- Stops a lifting carriage at the top of its travel and shows a limit switch where it is. There is one on each side, but only one side has the switch.
- Datum: x outward from the inner face of the carriage's upright plate, y back from that plate's rear edge. The upright is 18 mm thick, and this part is welded on its top. The upright's top rear corner is rounded at 6 mm, so the flat under this part ends at y -6.
- A rubber buffer of 25 mm diameter comes down at x 15, y 19. With the drive at its peak it presses with at most 1,950 N.
- An inductive switch, with a range of 5 mm, faces inward at x 32.5, y 2 to 20.
- A running chain passes at x 22 to 36 and reaches back to y -2.5. It must not be touched.
- A 30 mm square bar hangs below, at x 0 to 30, y 4 to 34, and is welded on. At the bottom of the travel it lands on a second buffer, also at x 15, y 19, which pushes up with at most 2,500 N: half of the drive's peak of 3,900 N and of the laden carriage's weight of about 1,100 N.
- 200 a year.

The buffer stands behind the upright, so this part is a short cantilever, and the chain beside it dictates the shape. Along the upright the plate is only 18 mm wide, which leaves about 4 mm to the chain. From 2 mm behind the upright it widens to 30 mm, clear of the chain, and there it covers the buffer's whole face.

The narrow neck is the weakest section. The lower buffer loads it most, through the bar, and the upright's rounded corner lengthens the lever to 19 + 6 = 25 mm. 2,500 N x 25 mm is 62.5 N m, and 18 x 12 mm of S235 takes it at 145 MPa, against a yield of 235 MPa. In 8 mm plate it would be 326 MPa, past yield.

The outer edge lies at x 30, so the switch sees steel at 2.5 mm, half its range. The plate is laser-cut with 3 mm corners and has no holes. Being flat, it serves the other side when turned over.

CAD program (OpenSCAD, mm):

```openscad
// Striker.
//
// The brief's datum lies at x 251, y 98 here; z points up, with 0 at the middle of the plate's thickness.

$fn = 96;

COLUMN_X = 320;
COLUMN_W = 40;
COLUMN_D = 90;
MAST_Y = 55;
COLUMN_IN = COLUMN_X - COLUMN_W / 2;
COLUMN_BACK = MAST_Y + COLUMN_D / 2;
RAIL_SEAT_DEPTH = 0.5;
RAIL_X = COLUMN_IN + RAIL_SEAT_DEPTH;  // the seat of the carriage's guide rail
BLOCK_H = 30;
SHIM_T = 1.5;  // between the guide rail's block and the upright
BUFFER_X = 266;
BUFFER_Y = 117;
STRIKER_T = 12;
STRIKER_HALF = 15;
SLIDER_X = RAIL_X - BLOCK_H - SHIM_T;
CORNER_R = 3;

// Rounds the inner and outer corners of a profile.
module rounded(radius) {
    offset(r = radius) offset(delta = -radius)
        offset(r = -radius) offset(delta = radius)
            children();
}

module striker() {
    inner = BUFFER_X - STRIKER_HALF;
    outer = BUFFER_X + STRIKER_HALF;
    back = BUFFER_Y + STRIKER_HALF;

    linear_extrude(height = STRIKER_T, center = true)
        rounded(CORNER_R)
            polygon([
                [inner, MAST_Y], [SLIDER_X, MAST_Y],
                [SLIDER_X, COLUMN_BACK], [outer, COLUMN_BACK],
                [outer, back], [inner, back]
            ]);
}

striker();
```
